- Carries an engine's torque to the turning barrel of a swashplate pump. z runs from the mounting flange into the pump.
- Engine: ANSI B92.1 spline, 13 teeth, 16/32 pitch, 30°, ending at z = -41 mm.
- Seal: 25 mm lip at z = 1.
- Taper roller cones: 25 mm bore at z = 6.5 to 21.5, fitted over the drive end; 17 mm bore at z = 126.75 to 138.75, with a 1 mm shim in front. Their middles are 119 mm apart.
- Ball guide (z = 45 to 51) and barrel (z = 53 to 67) slide on from the rear. Both have 24 teeth, module 1, 25°.
- A washer of 24 mm bore sits round the shaft from z = 81.
- The cover's floor is at z = 143.
- Load: 140 N m at 3,000 rpm, plus 7.0 kN sideways at z = 58. Life 8,000 h in mineral oil.
- 1,500 a year.

Torque at the drive end and bending at the barrel size this shaft. It is turned from 42CrMo4, hardened and ground.

- **Drive spline:** the 18.5 mm root round the M8 hole sees 16 x 140,000 x 18.5 / π(18.5⁴ - 8⁴) = 117 MPa. The 18.4 mm neck behind it lets the shaping cutter run out.
- **Barrel spline:** 7.0 kN x 44 x 75 / 119 = 194 N m bends the 21.5 mm root, giving 32 x 194,000 / (π x 21.5³) = 199 MPa.
- **Front seat:** 25.015 mm grips the cone, which stops on a 30 mm collar. The seal track is 24.92 mm, so the cone passes over it without scoring it.
- **Run-outs:** the core beside the hobbed spline is 21.2 mm, just below the root. The teeth slope down from z = 76 and measure about 23 mm at the washer, which clears them.
- **Rear:** the steps fall from 26 to 21.2 and 17 mm, so barrel, shim and cone go on in turn.

The model, in build123d:

```python
"""Shaft."""

import math
from build123d import *

Z = Vector(0, 0, 1)
UP = (Align.CENTER, Align.CENTER, Align.MIN)
POINT = 140  # drill point
NOSE_Z, NOSE_END, SHOULDER_Z, SHAFT_CENTRES = -41, -13, -8, (9.5, 5)
NOSE_SPLINE = dict(teeth=13, module=25.4 / 16, angle=30, root=18.5, tip=22.2, play=-0.05)  # ANSI B92.1, 16/32
NOSE_TAP = (6.8, 21, 8, 16)  # tapped holes: drill, its depth, thread, its depth
FRONT_BEARING = dict(bore=25, outside=47, width=15, cone=15, cup=11.5, roller=5.2, rollers=19, angle=15.996, lean=13.995, apex=-65.17, reach=74.429)  # 32005
REAR_BEARING = dict(bore=17, outside=40, width=13.25, cone=12, cup=11, roller=5.4, rollers=14, angle=13.134, lean=11.054, apex=-66.056, reach=74.325)  # 30203
FRONT_SEAT_Z, REAR_SEAT_Z, SHIM_T = 6.5, 140, 1  # the shim is chosen in a trial build with a sliding master cone, for 0 to 0.05 of preload
PULLER_Z = FRONT_SEAT_Z - 2
SHAFT_SPLINE = dict(teeth=24, module=1, angle=25, root=21.5, tip=26, play=-0.1)
SPLINE_Z, SPLINE_RUN, CORE_D = (45, 76), (43, 84), 21.2


def polar(r, angle):
    return r * math.cos(math.radians(angle)), r * math.sin(math.radians(angle))


def turned(outline, mode=Mode.ADD, at=Location()):
    with BuildSketch(Plane.XZ) as section:
        with BuildLine():
            for a, b in zip(outline, outline[1:] + outline[:1]):
                RadiusArc(a[:2], b[:2], -b[2]) if len(b) == 3 else Line(a[:2], b)
        make_face()
    add(at * revolve(section.sketch, Axis.Z, mode=Mode.PRIVATE), mode=mode)


def drilled(at, along, d, depth, thread=0, thread_depth=0, flat=False):
    tip = 0 if flat else d / 2 / math.tan(math.radians(POINT / 2))
    mouth = [(thread / 2, 0), (thread / 2, thread_depth), (d / 2, thread_depth)] if thread else [(d / 2, 0)]
    turned([(0, 0), *mouth, (d / 2, depth), (0, depth + tip)], Mode.SUBTRACT, Plane(at, z_dir=along).location)


def tooth_thickness(d, teeth, module, angle, play, **_):
    pressure = math.radians(angle)
    local = math.acos(min(teeth * module * math.cos(pressure) / d, 1))
    return d * ((math.pi / 2 + play / module) / teeth + math.tan(pressure) - pressure - math.tan(local) + local)


def spline_points(teeth, root, tip, **form):
    """Eight points a tooth round an involute spline."""
    flank = [(d / 2, math.degrees(tooth_thickness(d, teeth, **form) / d)) for d in (root, (root + tip) / 2, tip)]
    tooth = [(r, -a) for r, a in flank] + [(tip / 2, 0)] + flank[::-1] + [(root / 2, 180 / teeth)]
    return [polar(r, 180 + a + 360 / teeth * k) for k in range(teeth) for r, a in tooth]


def splined(spline, start, end, mode=Mode.ADD):
    points = spline_points(**spline)
    with BuildSketch(Plane.XY.offset(start)) as section:
        with BuildLine():
            for k in range(0, len(points), 2):
                ThreePointArc(points[k - 2], points[k - 1], points[k])
        make_face()
    extrude(section.sketch, end - start, dir=Z, mode=mode)


COLLAR_Z = FRONT_SEAT_Z + FRONT_BEARING["width"]
SHIM_Z = REAR_SEAT_Z - REAR_BEARING["width"] - SHIM_T
FRONT_R, REAR_R = (FRONT_BEARING["bore"] + 0.015) / 2, (REAR_BEARING["bore"] + 0.01) / 2  # m5 and k6
TRACK_R = (FRONT_BEARING["bore"] - 0.08) / 2  # the front cone passes clear over the seal's track
SHAFT_FRONT = [(10.3, NOSE_Z), (11.1, NOSE_Z + 0.8), (11.1, NOSE_END - 2), (9.2, NOSE_END), (9.2, SHOULDER_Z - 1), (10.2, SHOULDER_Z, -1), (11.5, SHOULDER_Z),
               (TRACK_R, SHOULDER_Z + 2.5), (TRACK_R, PULLER_Z), (FRONT_R, FRONT_SEAT_Z), (FRONT_R, COLLAR_Z), (15, COLLAR_Z), (15, COLLAR_Z + 3)]
SHAFT_REAR = [(CORE_D / 2, COLLAR_Z + 7), (CORE_D / 2, SPLINE_RUN[0]), *[(SHAFT_SPLINE["tip"] / 2, z) for z in SPLINE_Z], (CORE_D / 2, SPLINE_RUN[1]),
              (CORE_D / 2, SHIM_Z), (REAR_R, SHIM_Z), (REAR_R, REAR_SEAT_Z), (REAR_R - 0.5, REAR_SEAT_Z + 1)]

end = SHAFT_REAR[-1][1]
with BuildPart() as shaft:
    turned([(0, NOSE_Z), *SHAFT_FRONT, *SHAFT_REAR, (0, end)])
    for spline, start, stop in ((NOSE_SPLINE, NOSE_Z, NOSE_END), (SHAFT_SPLINE, *SPLINE_RUN)):
        with BuildPart(mode=Mode.SUBTRACT):  # the gaps between the teeth
            with Locations((0, 0, start)):
                Cylinder(15, stop - start, align=UP)
            splined({**spline, "tip": spline["tip"] + 0.4}, start, stop, Mode.SUBTRACT)
    drilled((0, 0, NOSE_Z), Z, *NOSE_TAP)
    for d, z, inward in zip(SHAFT_CENTRES, (NOSE_Z, end), (1, -1)):  # 60 degree centres
        turned([(0, z), (d / 2, z), (0, z + inward * d / 2 * math.sqrt(3))], Mode.SUBTRACT)

result = shaft.part
```
